- Job: raise and lower a microscope's condenser by 8 mm from a knob on the far side, and hold it at any height.
- Datum: middle of the rack, measured along the axle.
- Rack: module 0.5, 20 degrees, 6 mm wide, pitch line 3.5 mm from the axle's centre.
- Bearings in the condenser's holder: bore 8.5 mm on the near side, 5 mm on the far side. Both outer faces are at 14.8 mm, in recesses 12.7 mm wide. The axle goes in from the near side.
- Far side: a spring washer of 25 N, 5.2 x 10 mm, then the plastic knob, whose web ends at 34 mm. The knob's D-shaped bore starts at 21 mm, 5.25 mm wide with its flat 2.05 mm from the centre, and narrows toward the nut by 0.5 degrees a side. A round M4 nut, 3 mm thick, presses on the web and sets the friction.
- The condenser and holder weigh less than 3 N and must not sink.
- Hard twist on the knob: 0.45 N m.
- Exposed to ethanol; 5 to 40 °C.
- 4,000 a year.

Axle and pinion are one piece, turned from free-cutting steel: a separate pinion would need a joint that holds 450 / 3.5 = 129 N at the teeth. Nickel plating protects the exposed end.

- **14 teeth of module 0.5** give the 3.5 mm pitch radius. They are 8 mm across the tips and pass through the 8.5 mm bore.
- **Steps.** The near journal is 8.45 mm and the shaft on both sides of the teeth 4.95 mm. That is below the 5.75 mm tooth root, so the hob can run out beside the teeth.
- **Flange 11 mm** on the near side. The nut draws it against the holder, so flange and washer both rub: 0.15 x 25 x (4.9 + 3.8) = 33 N mm, or 9 N at the rack against a weight under 3 N.
- **Flat for the knob**, 12 mm long. Even on the 4.4 mm circle inside it, 450 N mm makes only 27 MPa of shear.
- **End slot**, 1 mm wide: a screwdriver holds the axle while the nut is set.

The part in OpenSCAD (millimetres):

```openscad
// Condenser pinion.

$fn = 96;

eps = 0.01;
PLAY = 0.05;  // running fits

RACK_M = 0.5;
CONDENSER_TEETH = 14;

CHEEK_SEAT = 14.8;
AXLE_D = 5;
AXLE_JOURNAL = 8.5;
AXLE_FLAT = 1.9;
AXLE_END = 37;
AXLE_FACE = [-3, 3];
AXLE_PINION_D = gear_d(RACK_M, CONDENSER_TEETH);
AXLE_SLOT = [1, 1.5];
AXLE_NUT_Z = AXLE_END - 3;
AXLE_FLAT_Z = [20, AXLE_NUT_Z - 2];

// Rows of [diameter, z], rising; the band that is hobbed is taken down under the roots.
AXLE = concat(
    [[6, -CHEEK_SEAT - 3.5], [9.5, -CHEEK_SEAT - 2.6], [11, -CHEEK_SEAT - 1.4], [11, -CHEEK_SEAT]],
    tube(AXLE_JOURNAL - PLAY, -CHEEK_SEAT, -10),
    tube(AXLE_D - PLAY, -10, AXLE_FACE[0]),
    tube(AXLE_PINION_D - 3, AXLE_FACE[0], AXLE_FACE[1]),
    tube(AXLE_D - PLAY, AXLE_FACE[1], AXLE_NUT_Z - 2)
);
AXLE_THREAD = concat(tube(4, AXLE_NUT_Z - 2, AXLE_END - 0.4), [[3.2, AXLE_END]]);

function polar(r, angle) = [r * cos(angle), r * sin(angle)];

function tube(d, z0, z1) = [[d, z0], [d, z1]];

function gear_d(m, teeth) = m * (teeth + 2);

// Centre of the circle through three points.
function centre(a, b, c) =
    let (d = 2 * (a.x * (b.y - c.y) + b.x * (c.y - a.y) + c.x * (a.y - b.y)))
    [((a * a) * (b.y - c.y) + (b * b) * (c.y - a.y) + (c * c) * (a.y - b.y)) / d,
     ((a * a) * (c.x - b.x) + (b * b) * (a.x - c.x) + (c * c) * (b.x - a.x)) / d];

// Points of the arc from a through b to c, of less than half a turn.
function arc(a, b, c, steps = 12) =
    let (
        m = centre(a, b, c),
        start = atan2(a.y - m.y, a.x - m.x),
        end = atan2(c.y - m.y, c.x - m.x),
        sweep = (end - start + 540) % 360 - 180
    )
    [for (i = [0 : steps]) m + polar(norm(a - m), start + sweep * i / steps)];

// A body about z from rows of [diameter, z].
module revolved(profile) {
    rotate_extrude()
        polygon(concat(
            [[0, profile[0][1]]],
            [for (p = profile) [p[0] / 2, p[1]]],
            [[0, profile[len(profile) - 1][1]]]
        ));
}

// An involute spur gear of 20 degrees, with a tooth on +x.
module gear(m, teeth, z0, z1, backlash = 0.04) {
    pitch = m * teeth / 2;
    base = pitch * cos(20);
    root = pitch - m * 1.25;
    tip = pitch + m;

    function involute(r) = let (a = acos(min(base / r, 1))) tan(a) * 180 / PI - a;
    function half(r) = (m * PI / 2 - backlash) / (2 * pitch) * 180 / PI + involute(pitch) - involute(r);

    flank = arc(
        polar(root, half(root)),
        polar((root + tip) / 2, half((root + tip) / 2)),
        polar(tip, half(tip))
    );
    tooth = concat(
        [for (p = flank) [p.x, -p.y]],
        [for (i = [len(flank) - 1 : -1 : 0]) flank[i]]
    );

    translate([0, 0, z0])
        linear_extrude(z1 - z0)
            polygon([
                for (k = [0 : teeth - 1])
                    for (p = tooth)
                        polar(norm(p), atan2(p.y, p.x) + 360 * k / teeth)
            ]);
}

module axle() {
    difference() {
        union() {
            revolved(AXLE);
            gear(RACK_M, CONDENSER_TEETH, AXLE_FACE[0], AXLE_FACE[1]);
        }
        // flat
        translate([AXLE_FLAT, -4, AXLE_FLAT_Z[0]])
            cube([4 - AXLE_FLAT, 8, AXLE_FLAT_Z[1] - AXLE_FLAT_Z[0] + eps]);
        // screwdriver slot
        translate([-6, -AXLE_SLOT[0] / 2, AXLE[0][1] - eps])
            cube([12, AXLE_SLOT[0], AXLE_SLOT[1] + eps]);
    }
    // the end for the nut stays round above the flat
    revolved(AXLE_THREAD);
}

axle();
```
